Three stepper motors drive a wire stripping machine by belts. This part carries them. Places are (x, z) in mm, from the machine's centreline and the bench.

- NEMA 23 motors at (±117.9, 82): hole pitch 47.14, pilot 38.1, M4 screws.
- NEMA 34 motor at (80.5, 160): pitch 69.6, pilot 73, M5 screws.
- Belts run along x and need 8 mm of take-up.
- Pillars, M5: (±145, 166), (±65, 51).
- A 12 mm shaft passes through at (−25, 160); its endless belt goes on over the rear end. An 8 mm pin on its pulley, at 22 mm radius, swings 35° each side of upright and must be stopped just beyond, against 18 N·m.
- M3 screws: (19, 156.5), (19, 163.5), (42, 101). M4 earth screw: (−45, 66).
- Grommets: 16 mm at (10, 96), 8 mm at (27, 86).
- A fan stands at x = 168.5.
- Dry workshop; 500 a year.

Everything here is a hole or an edge in one plane, so a flat 5 mm plate, laser cut from S235, does the job without tooling. Five millimetres gives the M3 screws eight to ten turns of thread, so they need no nuts. Zinc plating resists rust and conducts under the earth screw.

Each motor has slots along x for its pilot and four screws, with 8 mm of travel to tension its belt.

The cutter's shaft passes through a notch that is open at the top, so its belt can be brought in over the shaft's end. The notch's flanks also serve as end stops. They stand 35° either side of upright and meet the pin after 0.8 mm of overrun. A stalled motor presses it there with 18 / 0.022 = 820 N.

The plate is 310 mm wide, which leaves 13.5 mm to the fan. Its right side rises to 207 mm to surround the large motor's upper screws, at 195 mm; the left side ends at 182 mm. Two windows serve as vents.

CAD program (FreeCAD, mm):

```python
"""Motor plate. The motors slide in slots to tension the belts."""

import FreeCAD as App
import Part
from FreeCAD import Vector
import math

CLEARANCE = {3: 3.4, 4: 4.5, 5: 5.5, 6: 6.6}
WIRE_Z = 96
FEED_X, FEED_Z = 66, WIRE_Z - 1  # the small motors' belts drive shafts at x = 66 and -66
LOWER_Z = -13
CUT_X = -42
CRANK_AT = (17, 64)
CUT_TURN = 70
CRANK_X = CUT_X + CRANK_AT[0]
CRANK_Z = WIRE_Z + CRANK_AT[1]
SENSOR_X = CRANK_X + 37
SENSOR_BLOCK_SCREWS = [(7, -3.5), (7, 3.5)]
FEED_CENTRES, CUTTER_CENTRES = 51.9, 105.5  # belts 200 and 425 long
END_STOP_R = 22
END_STOP_START = 90 - CUT_TURN / 2
END_STOP_D = 8
END_STOP_PLAY = 0.8
NOTCH_R = 18
MOTOR_PLATE_T = 5
MOTOR_PLATE_W = 310
MOTOR_PLATE_Z = (35, 182, 207)
MOTOR_PLATE_VENTS, MOTOR_PLATE_VENT = [(-95, 142), (0, 60)], (56, 32)
NEMA_23 = dict(pitch=47.14, screw=4, pilot=38.1)
NEMA_34 = dict(pitch=69.6, screw=5, pilot=73)
BELT_TAKE_UP = 8
FEED_MOTOR_AT = {hand: (hand * (FEED_X + FEED_CENTRES), FEED_Z + LOWER_Z) for hand in (1, -1)}
CUTTER_MOTOR_AT = (CRANK_X + CUTTER_CENTRES, CRANK_Z)
MOTORS = {  # frame and place
    "outlet feed": (NEMA_23, FEED_MOTOR_AT[-1]), "cut": (NEMA_34, CUTTER_MOTOR_AT), "inlet feed": (NEMA_23, FEED_MOTOR_AT[1]),
}
LONG_PILLARS, GROMMET_AT, GROMMET_D = [(-145, 166), (145, 166)], (10, 96), 16
SHORT_PILLAR_AT = (-1, -44)
SHORT_PILLARS = [(hand * (FEED_X + SHORT_PILLAR_AT[0]), FEED_Z + SHORT_PILLAR_AT[1]) for hand in (1, -1)]
FRAME_EARTH_AT = (-45, 66)
EARTH_STUD_D = 4
SADDLE_AT = (42, 101)
HOSE_GROMMET_AT = (27, 86)
HOSE_GROMMET_D = 8
THROUGH = Vector(0, MOTOR_PLATE_T, 0)


def polar(radius, angle):
    return radius * math.cos(math.radians(angle)), radius * math.sin(math.radians(angle))


def outline(*corners):
    """A solid as thick as the plate through the corners (x, z) or (x, z, radius)."""
    points = [Vector(c[0], 0, c[1]) for c in corners]
    solid = Part.Face(Part.makePolygon(points + points[:1])).extrude(THROUGH)
    for x, z, radius in (c for c in corners if len(c) == 3):
        middle = Vector(x, MOTOR_PLATE_T / 2, z)
        solid = solid.makeFillet(radius, [e for e in solid.Edges if e.CenterOfMass.distanceToPoint(middle) < 1e-4])
    return solid


def slot(centre, travel, d):
    """A slot along x; travel is between the centres of its ends."""
    x, z = centre
    a, r = travel / 2, d / 2
    top_left, top_right = Vector(x - a, 0, z + r), Vector(x + a, 0, z + r)
    low_left, low_right = Vector(x - a, 0, z - r), Vector(x + a, 0, z - r)
    wire = Part.Wire([
        Part.LineSegment(top_left, top_right).toShape(),
        Part.Arc(top_right, Vector(x + a + r, 0, z), low_right).toShape(),
        Part.LineSegment(low_right, low_left).toShape(),
        Part.Arc(low_left, Vector(x - a - r, 0, z), top_left).toShape(),
    ])
    return Part.Face(wire).extrude(THROUGH)


def drill(points, d):
    """Cylinders for holes through the plate."""
    return [Part.makeCylinder(d / 2, MOTOR_PLATE_T, Vector(x, 0, z), Vector(0, 1, 0)) for x, z in points]


def about(centre, points):
    return [(centre[0] + u, centre[1] + v) for u, v in points]


def square(pitch, centre=(0, 0)):
    return [(centre[0] + u * pitch / 2, centre[1] + v * pitch / 2) for u in (-1, 1) for v in (-1, 1)]


apex = (CRANK_X, CRANK_Z - (END_STOP_D / 2 + END_STOP_PLAY) / math.sin(math.radians(CUT_TURN / 2)))
half, (bottom, low, high) = MOTOR_PLATE_W / 2, MOTOR_PLATE_Z
plate = outline((-half, bottom, 8), (half, bottom, 8), (half, high, 8), (CRANK_X, high), (CRANK_X, low), (-half, low, 8))

openings = []
for motor, centre in MOTORS.values():  # NEMA 23 and NEMA 34 mounts
    openings.append(slot(centre, BELT_TAKE_UP, motor["pilot"] + 0.3))
    openings += [slot(p, BELT_TAKE_UP, CLEARANCE[motor["screw"]]) for p in square(motor["pitch"], centre)]
for x, z in MOTOR_PLATE_VENTS:
    w, h = MOTOR_PLATE_VENT[0] / 2, MOTOR_PLATE_VENT[1] / 2
    openings.append(outline((x - w, z - h, 8), (x + w, z - h, 8), (x + w, z + h, 8), (x - w, z + h, 8)))
plate = plate.cut(openings)

# the cutter's belt goes on through this notch; the pin of its pulley meets the flanks just past each end of the stroke
plate = plate.cut(outline(apex, *about(apex, [polar(4 * END_STOP_R, END_STOP_START + turn) for turn in (0, CUT_TURN)])))
plate = plate.cut(drill([(CRANK_X, CRANK_Z)], 2 * NOTCH_R))

holes = drill(LONG_PILLARS + SHORT_PILLARS, CLEARANCE[5])
holes += drill([GROMMET_AT], GROMMET_D)
holes += drill([HOSE_GROMMET_AT], HOSE_GROMMET_D)
holes += drill([*about((SENSOR_X, CRANK_Z), SENSOR_BLOCK_SCREWS), SADDLE_AT], 3)
holes += drill([FRAME_EARTH_AT], EARTH_STUD_D)

result = plate.cut(holes).removeSplitter()
Part.show(result)
```
